Lower suspension arm for the front wheels of a 1.1 kg racing car, one on each side, 6,000 a year. The right side is the left side's mirror image.

Datum: the hinge axis, beside the differential; x forward, y outward, mm.

- Hinge: Ø2.5 steel pin along x, between faces at x −16.4 and 20.5. At the hinge's height the gearbox's screw bosses reach out to y −5.1.
- Wheel: a Ø4.8 steel ball at x −2, y 31, on an upright stem. It must snap in and swivel.
- Shock: a ball held by a 2.2 screw along x, at y 18; the ball's seat faces forward at x 7.9.
- Steering stop: at full lock a round finger, Ø3.1 at the arm's height, rests against the arm's rear edge with its centre at x −10.9, y 17.9.

In a bad landing one wheel carries the whole car: 11 N up at the ball, 22 N down at the shock. Expect dust and kerbs.

The ball decides the material. Its socket's mouth is 4.52 across, so the lip stretches 6% as the 4.8 ball snaps in. Unfilled nylon bears that, where a glass-filled grade could crack.

The arm is the same above and below its middle plane. Turned over, the left arm fits the right side, so one mould serves both. Side pins in the mould form the hinge bore and the shock's screw hole.

The body is a web 4 thick with three windows. Two barrels of 6 diameter ride on the hinge pin near the ends, spread over 36.5, with 0.2 of play at each face. The rear edge slopes so that the stop finger lands on solid web.

Toward the ball the arm thins to 2.6. There 11 N × 5 mm over a section of 6.4 × 2.6 gives about 8 MPa, which is low for nylon.

The part in build123d (millimetres):

```python
"""Front arm."""

import math
from build123d import *

DRAFT = 0.7
CUT = Mode.SUBTRACT
SIDES = (1, -1)  # the two ways along an axis
SMALL_PILOT = 1.7
PLAY = 0.2
LEAD = 0.3  # lead-in chamfers
FRONT_X = 85
AXLE_Z = 24.5
HUB_Y = 52
BOX_X = 87
BOX_IN = -16.4
BOX_OUT = 20.5
HINGE_Y = 21
HINGE_Z = 14
HINGE_D = 2.5
ARM_T = 4
HUB_BALL = 12.1  # from the axle to the hub's upper and lower pivots
BALL_D = 4.8
BALL_SEAT = 3.1
EYE_D = 7
EYE_T = 2.6
EYE_LIP = 0.14
FRONT_ARM = math.hypot(HUB_Y - HINGE_Y, HINGE_Z - AXLE_Z + HUB_BALL)
SHOCK_X = 11
SHOCK_ARM = {"front": 18, "rear": 20}


def polar(radius, degrees):
    return radius * math.cos(math.radians(degrees)), radius * math.sin(math.radians(degrees))


def outline(*corners):
    """A face through corners (x, y) or (x, y, radius)."""
    with BuildSketch() as sketch:
        Polygon(*[corner[:2] for corner in corners], align=None)
        for x, y, radius in (corner for corner in corners if len(corner) == 3):
            fillet(sketch.vertices().sort_by_distance((x, y, 0))[0], radius)
    return sketch.sketch.face()


def hull(*circles):
    """The face inside a belt round circles (x, y, radius)."""
    if sum(a[0] * b[1] - b[0] * a[1] for a, b in zip(circles, circles[1:] + circles[:1])) < -1e-6:
        circles = circles[::-1]
    pairs = list(zip(circles, circles[1:] + circles[:1]))
    turns = [math.degrees(math.atan2(b[1] - a[1], b[0] - a[0]) - math.acos((a[2] - b[2]) / math.dist(a[:2], b[:2]))) for a, b in pairs]
    with BuildSketch() as sketch:
        with BuildLine():
            for (a, b), before, after in zip(pairs, turns[-1:] + turns, turns):
                CenterArc(a[:2], a[2], before, (after - before) % 360)
                Line(Vector(a[:2]) + polar(a[2], after), Vector(b[:2]) + polar(b[2], after))
        make_face()
    return sketch.sketch.face()


def prism(face, start, end, plane=Plane.XY, draft=DRAFT):
    """The face extruded along the plane's normal, narrowing from start to end."""
    height = abs(end - start)
    solid = Solid.extrude(face, (0, 0, height))
    if draft:
        solid = solid.draft(solid.faces().filter_by(lambda side: side.bounding_box().size.Z > height / 2), Plane.XY, draft)
    return plane.offset(start).location * (solid if end > start else solid.mirror(Plane.XY))


def slab(face, start, end, plane=Plane.XY, mode=Mode.ADD, draft=DRAFT):
    add(prism(face, start, end, plane, draft), mode=mode)


def plate(face, start, end, plane=Plane.XY, mode=Mode.ADD):
    slab(face, start, end, plane, mode, 0)


def web(face, half, plane=Plane.XY, middle=0):
    """Drafted both ways from the parting."""
    add([prism(face, middle, middle + way * half, plane) for way in SIDES])


def round_bar(d, start, end, tip=None):
    way = Vector(end) - Vector(start)
    plane = Plane(start, z_dir=way)
    return Solid.make_cylinder(d / 2, way.length, plane) if tip is None else Solid.make_cone(d / 2, tip / 2, way.length, plane)


def rod(d, start, end, tip=None, mode=Mode.ADD):
    add(round_bar(d, start, end, tip), mode=mode)


def bore(d, start, end, tip=None):
    rod(d, start, end, tip, CUT)


def lead_in(d, mouth, way, size=LEAD):
    bore(d + 2 * size, mouth, Vector(mouth) + Vector(way) * size, d)


def ball_socket(centre=(0, 0, 0), axis=(0, 0, 1)):
    """A seat that snaps over a ball; its lip stretches by 6%, which unfilled nylon bears."""
    radius, mouth = BALL_D / 2 + 0.05, BALL_D / 2 - EYE_LIP
    lip = math.sqrt(radius ** 2 - mouth ** 2)
    with BuildSketch(Plane.XZ) as section:
        with BuildLine():
            Polyline((mouth, lip), (mouth, EYE_T), (0, EYE_T), (0, -EYE_T), (mouth, -EYE_T), (mouth, -lip))
            ThreePointArc((mouth, -lip), (radius, 0), (mouth, lip))
        make_face()
    add(Plane(centre, z_dir=axis).location * revolve(section.sketch, Axis.Z, mode=Mode.PRIVATE), mode=CUT)


ARM_ENDS = (BOX_IN + 0.2, BOX_OUT - 0.2)


def lower_arm(way, end, edge, windows):
    """way: +1 if the shock is ahead. The origin is on the hinge, beside the differential."""
    flip = lambda corners: [(way * x, *rest) for x, *rest in corners]
    web(outline(*flip(edge)), ARM_T / 2)
    for window in windows:
        plate(outline(*flip(window)), -ARM_T, ARM_T, mode=CUT)
    for x0, x1 in ((ARM_ENDS[0], -8.5), (12.5, ARM_ENDS[1])):
        rod(6, (way * x0, 0, 0), (way * x1, 0, 0))
    y, face = SHOCK_ARM[end], SHOCK_X - BALL_SEAT
    rod(4.8, (way * (face - 5.5), y, 0), (way * face, y, 0))
    bore(SMALL_PILOT, (way * face, y, 0), (way * (face - 4.9), y, 0))
    bore(HINGE_D + PLAY, (-25, 0, 0), (25, 0, 0))
    for x, inward in zip(ARM_ENDS, SIDES):
        lead_in(HINGE_D + PLAY, (way * x, 0, 0), (way * inward, 0, 0))


x = FRONT_X - BOX_X
with BuildPart() as arm:
    lower_arm(1, "front", [(-15.7, 0), (-15.7, 4, 2), (x - 3.3, 26), (x + 3.3, 26), (7.5, 21, 1), (7.5, 12.5, 1), (19.8, 3.5, 1), (19.8, 0), (13, 0), (12, 3, 1), (-8, 3, 1), (-9, 0)],
              [[(-11, 6, 0.8), (-3.5, 6, 0.8), (-7, 13, 0.8)], [(0.5, 6, 0.8), (11.5, 6, 0.8), (3.7, 11.6, 0.8)], [(-1.3, 9, 0.8), (0.8, 14.5, 0.8), (0, 21.5, 0.8), (-3.4, 21.5, 0.8), (-4.8, 15.7, 0.8)]])
    plate(hull((x, 26, 3.2), (x, FRONT_ARM, EYE_D / 2)), -EYE_T / 2, EYE_T / 2)
    ball_socket((x, FRONT_ARM, 0))

result = arm.part
```
